A robot's shoulder motor drives a grease-filled reducer, and the grease must not reach the motor. We need the piece that holds a 36 x 52 x 7 mm lip seal round the motor's 36 mm hub, which turns at up to 3,530 rpm. Measured inward from the motor's mounting face, the iron housing has a 110 H7 bore 19 mm deep that opens into the grease room without a shoulder. The motor's own 110 mm spigot fills the first 5 mm of it, and the hub goes in through the seal together with the motor. The joint runs warm, and 300 are needed a year.

The bore has no shoulder, so the ring must hold by its fit alone. I turn it from 6061-T6 to 110.08 mm, a press fit in 110 H7. Aluminium grows more than iron, so the fit tightens as the joint warms.

The ring is 11.8 mm long. It begins 5.2 mm below the motor's face, 0.2 clear of the spigot, and ends at 17 mm, inside the 19 mm bore. The 52 mm seat is 8.8 mm deep, so the 7 mm seal lies fully inside. Behind it a 3 mm lip with a 40 mm hole stops the seal from being pushed into the grease room and lets the 36 mm hub pass with 2 mm all round.

Seat and outside should be turned in one chucking, since the seal runs true only if they share an axis. The square outer corners have 0.5 mm chamfers, which start the ring in its bore.

CAD program (FreeCAD, mm):

```python
"""J2 seal ring."""

import FreeCAD as App
import Part
from FreeCAD import Vector

S130_PILOT = 110
S130_PILOT_H = 5
SEAL2_D = 52
SEAL2_AT = -14

BORE_D = 40
BREAK = 0.5

outer = (S130_PILOT + 0.08) / 2
seat = SEAL2_D / 2
bore = BORE_D / 2
bottom = SEAL2_AT - 3
top = -S130_PILOT_H - 0.2

# A turned profile of (radius, level) with its square outside corners chamfered.
SEAL_RING_PROFILE = [
    (bore + BREAK, bottom),
    (bore, bottom + BREAK),
    (bore, SEAL2_AT - BREAK),
    (bore + BREAK, SEAL2_AT),
    (seat, SEAL2_AT),
    (seat, top - BREAK),
    (seat + BREAK, top),
    (outer - BREAK, top),
    (outer, top - BREAK),
    (outer, bottom + BREAK),
    (outer - BREAK, bottom),
]

points = [Vector(r, 0, z) for r, z in SEAL_RING_PROFILE]
face = Part.Face(Part.makePolygon(points + points[:1]))

result = face.revolve(Vector(0, 0, 0), Vector(0, 0, 1), 360)
Part.show(result)
```
